- Job: give a boat's glued-on deck a seat along the forward side of a watertight bulkhead.
- Datum: centreline, the bulkhead's forward face and the deck's underside.
- Bulkhead: upright 5052 aluminium sheet, 3 mm thick, its top edge level with the deck's underside.
- Side ledges: 4 mm thick, tops at the deck's underside. Their inner edges stand 850 mm from the centreline at the bulkhead and close in by about 2 mm over the next 40 mm forward.
- Deck girders: one at 262 mm each side; they can be notched to clear this part.
- Load: 5 kPa on the deck. The next cross beam is 440 mm ahead between the deck girders, but 874 mm ahead outboard of them, so up to about 2.2 N presses on each millimetre of length.
- Salt air above, bilge damp below.
- 40 a year.

The bulkhead's own edge offers the glue only 3 mm, so this strip adds 42 mm of flat seat beside it. It is laser cut from 5052-H32, the bulkhead's alloy, and welded to the bulkhead.

At 4 mm it matches the side ledges, and the deck meets one even surface all round. If the whole deck load sat on its free edge, the bending at the weld would be 2.2 x 42 = 92 N mm per millimetre. That is 6 x 92/4² = 35 MPa, well below the 90 MPa or so at which weld-softened 5052 yields.

The ends aren't square. They follow the inner edges of the side ledges, so that the joints close without a tapering gap. There are no holes, because nothing is screwed here.

The model, in FreeCAD:

```python
"""Mid ledge.

x to starboard from the centreline, y forward from the transom, z up from the ledge's underside:
the bulkhead's forward face is at y = 3061, and the deck's underside at z = 4.
"""

import math
import FreeCAD as App
import Part
from FreeCAD import Vector


def sin(a):
    return math.sin(math.radians(a))


def cos(a):
    return math.cos(math.radians(a))


def tan(a):
    return math.tan(math.radians(a))


AHEAD = Vector(0, 1, 0)
DECK_T = 3
WEB_T = 3
DECK = 720
UNDER = DECK - DECK_T
KNUCKLE = (955, 675)  # half beam and height at the transom
KNUCKLE_FALL, KNUCKLE_LEAN = 0.6, 5.5
FLARE, STEM_RAKE = 9, 17
SHOULDER = 1990  # where the sides begin to draw in
SIDE_ROLL = (21500, 6.2)  # radius, angle
SIDE_RULING = Vector(sin(FLARE), tan(STEM_RAKE), cos(FLARE)).normalize()
KNUCKLE_ORIGIN = Vector(KNUCKLE[0], 0, KNUCKLE[1])
KNUCKLE_NORMAL = Vector(-tan(KNUCKLE_LEAN), tan(KNUCKLE_FALL), 1).normalize()
MID_BULKHEAD = 3058
LEDGE_W = 42
GUNWALE_W, GUNWALE_T = 45, 4


def reflect(v):
    """A direction mirrored in the knuckle's plane."""
    return v - KNUCKLE_NORMAL * (2 * v.dot(KNUCKLE_NORMAL))


def deck_edge(steps=40):
    """Points along the starboard edge of the deck's underside, at z = 0.

    Above the knuckle the side is the rolled lower side, mirrored in the knuckle's plane.
    """
    start = Vector(KNUCKLE[0], SHOULDER, KNUCKLE[1])
    ahead = (AHEAD - SIDE_RULING * SIDE_RULING.y).normalize()
    inward = SIDE_RULING.cross(ahead)
    ruling = reflect(SIDE_RULING)
    radius, angle = SIDE_ROLL
    points = []
    for i in range(steps + 1):
        a = angle * i / steps
        p = start + ahead * (radius * sin(a)) + inward * (radius * (1 - cos(a)))
        p = KNUCKLE_ORIGIN + reflect(p - KNUCKLE_ORIGIN)
        p = p + ruling * ((UNDER - p.z) / ruling.z)  # along the ruling to the deck
        points.append(Vector(p.x, p.y, 0))
    return points


y = MID_BULKHEAD

# the deck's outline, drawn in by the gunwale on each side
starboard = [Vector(p.x - GUNWALE_W, p.y, 0) for p in deck_edge()]
port = [Vector(-p.x, p.y, 0) for p in reversed(starboard)]

starboard_curve = Part.BSplineCurve()
starboard_curve.interpolate(starboard)
port_curve = Part.BSplineCurve()
port_curve.interpolate(port)

outline = Part.Wire([
    starboard_curve.toShape(),
    Part.LineSegment(starboard[-1], port[0]).toShape(),
    port_curve.toShape(),
    Part.LineSegment(port[-1], starboard[0]).toShape(),
])
inside = Part.Face(outline).extrude(Vector(0, 0, GUNWALE_T))

ledge = Part.makeBox(2000, LEDGE_W, GUNWALE_T, Vector(-1000, y + WEB_T, 0))

result = ledge.common(inside)
Part.show(result)
```
